This is one of the two long side walls of a spraying drone's box beam; 40 are needed a year. Measured from the middle of its outer face, the deck and floor lie 63.5 mm above and below, each fixed in a row 14 mm inboard, every 100 mm from x = -700 to 700. Joint plates and bulkheads are riveted on at x = ±728 and ±770, z = ±34, and the next wall panels start at x = ±791. At x = ±252 the end of a strut, 35.4 mm wide and 23.7 mm high, passes through and stands on the wall 30 mm above the middle, pressing down with up to 850 N. In a hard landing the wall bends with 0.62 kN m. It works outdoors among farm chemicals, and the shop's brake folds up to 2 m.

A flat wall would have nothing to rivet the deck and floor to, so the side is a channel. I laser-cut it from 2 mm 5052-H32, which folds well and resists corrosion, then fold and paint it. At 1,580 mm it fits the brake and stops 1 mm short of the next panels.

The flanges are 22 mm wide, which leaves 8 mm, about two rivet diameters, beyond the rivet row. The 4.2 mm holes are drilled in a jig after folding, so they line up whatever the bend gives.

Each window is 36 × 24 mm, 0.3 mm clear of the strut at the sides and top. It ends 4.5 mm below the start of the bend. This is the weakest section: the bending alone gives about 80 MPa there, against some 190 MPa yield, without help from deck or floor.

The part in OpenSCAD (millimetres):

```openscad
// Beam side, drawn lying on its outer face: y runs up the wall (the brief's z), and z runs inboard.

$fn = 96;
eps = 0.1;

ARM_X = 770;
FLOOR_Z = 446;
DECK_Z = 576;
BEAM_Z = (FLOOR_Z + DECK_Z) / 2;
RIVET_HOLE = 4.2;
SIDE_T = 2;
SKIN_T = 1.5;
BEND_R = 3;
FLANGE = 22;
SIDE_H = DECK_Z - FLOOR_Z - 2 * SKIN_T;
BEND_OUT = BEND_R + SIDE_T;
RIVET_IN = 14;
RIVET_PITCH = 100;
RIVETS_A_ROW = 15;
RIVET_XS = [for (k = [0 : RIVETS_A_ROW - 1]) (k - floor(RIVETS_A_ROW / 2)) * RIVET_PITCH];
SEAM = 20;
WINDOW_X = 252;
WINDOW_W = 36;
WINDOW_Z0 = 541;
WINDOW_Z1 = 565;
WINDOW_R = 2;
JOINT_COLUMN = 42;
JOINT_ROW = 34;
JOINT_RIVETS = [for (x = [-JOINT_COLUMN, 0, JOINT_COLUMN], z = [-JOINT_ROW, JOINT_ROW]) [x, z]];

// Block from z0 up to z1, with its two lower corners rounded.
module trough(w, r, z0, z1) {
    hull() {
        for (s = [-1, 1])
            translate([s * (w / 2 - r), z0 + r]) circle(r);
        translate([-w / 2, z1 - 1]) square([w, 1]);
    }
}

// Section of the web and its two flanges.
module folded() {
    difference() {
        trough(SIDE_H, BEND_OUT, 0, FLANGE);
        trough(SIDE_H - 2 * SIDE_T, BEND_R, SIDE_T, FLANGE + eps);
    }
}

module web_holes() {
    for (s = [-1, 1]) {
        translate([s * WINDOW_X, (WINDOW_Z0 + WINDOW_Z1) / 2 - BEAM_Z])
            offset(r = WINDOW_R)
                square([WINDOW_W - 2 * WINDOW_R, WINDOW_Z1 - WINDOW_Z0 - 2 * WINDOW_R], center = true);
        for (p = JOINT_RIVETS)
            if (p[0] < SEAM)
                translate([s * (ARM_X + p[0]), p[1]]) circle(d = RIVET_HOLE);
    }
}

difference() {
    rotate([90, 0, 90])
        linear_extrude(2 * (ARM_X + SEAM), center = true) folded();
    translate([0, 0, -eps])
        linear_extrude(SIDE_T + 2 * eps) web_holes();
    for (u = RIVET_XS)
        translate([u, 0, RIVET_IN])
            rotate([90, 0, 0])
                cylinder(h = SIDE_H + 2 * eps, d = RIVET_HOLE, center = true);
}
```
